- In a robot wrist, a ball bearing sits on a shaft's 12 mm journal and a bevel gear on the 14 mm seat next to it. This part keeps them apart.
- Datum: the point where a second shaft's axis meets this one at right angles.
- The gear's small end is 13.5 mm to one side. A keyway 5 mm wide runs right through its bore. The bearing (12 × 24 × 6 mm) starts 20 mm to the other side. Its inner ring is about 15.8 mm across.
- The shaft steps up to 14 mm in diameter, 14 mm out on the gear's side.
- A screw head on the second shaft turns 9.25 mm from this shaft's axis.
- A spring presses the bearing towards the gear with roughly 60 N.
- It runs in gear oil. 40 a year.

The distance between the two faces is 13.5 + 20 = 33.5 mm, and a plain sleeve of that length fills it. A step on the shaft could not do this job, since the gear has to slide on over the journal.

The outside is 16 mm. With the bevels its ends are 15.4 mm across, so they press on the bearing's inner ring alone. The 16 mm also leaves 1.25 mm to the screw head that turns beside it, so there is no room for a thicker sleeve. The bore is 12.2 mm and slips over the journal without trying to centre anything.

I turn it from 42CrMo4 bar. With 60 N on the 29 mm² that touch the gear, any steel would carry the load. What matters is that both ends are square, or the sleeve would tilt the bearing's ring. The edges have 0.3 mm bevels.

The part in build123d (millimetres):

```python
"""Cross spacer."""

from build123d import *

LEAD_IN = 0.5
CROSS_TIP_BEARING = (12, 24, 6)
CROSS_SPACER_D = 16
DRUM_HALF = 21
DRUM_RECESS = 1.5
MITRE_TOE = 13.5


def outline(*corners):
    """A face in XY. A corner is (x, y) or (x, y, chamfer); ("arc", x, y) is a point on an arc between its neighbours."""
    points = []
    for before, corner, after in zip(corners[-1:] + corners, corners, corners[1:] + corners[:1]):
        if corner[0] == "arc":
            points.append((Vector(corner[1:]), True))
        elif len(corner) == 3:
            here = Vector(corner[:2])
            points += [(here + (Vector(other[:2]) - here).normalized() * corner[2], False) for other in (before, after)]
        else:
            points.append((Vector(corner), False))
    edges = []
    for k, (point, on_arc) in enumerate(points):
        (following, curved), (last, _) = points[(k + 1) % len(points)], points[(k + 2) % len(points)]
        if not on_arc:
            edges.append(Edge.make_three_point_arc(point, following, last) if curved else Edge.make_line(point, following))
    face = Face(Wire(edges))
    return face if face.normal_at().Z > 0 else -face


def half_section(*corners):
    """The half section of a round piece, from (radius, z) corners."""
    return Plane.XZ * outline(*corners)


def tube_section(inner, outer, start, end, edge=0):
    chamfer = (edge,) if edge else ()
    return half_section(*[(r, z, *(chamfer if r else ())) for r, z in ((inner, start), (outer, start), (outer, end), (inner, end))])


HUB_START = DRUM_HALF - DRUM_RECESS
CROSS_TIP = HUB_START + LEAD_IN  # where the cross shaft's far bearing begins


def cross_spacer_section():
    return tube_section(CROSS_TIP_BEARING[0] / 2 + 0.1, CROSS_SPACER_D / 2, -CROSS_TIP, MITRE_TOE, 0.3)


with BuildPart() as spacer:
    revolve(cross_spacer_section(), Axis.Z)

result = spacer.part
```
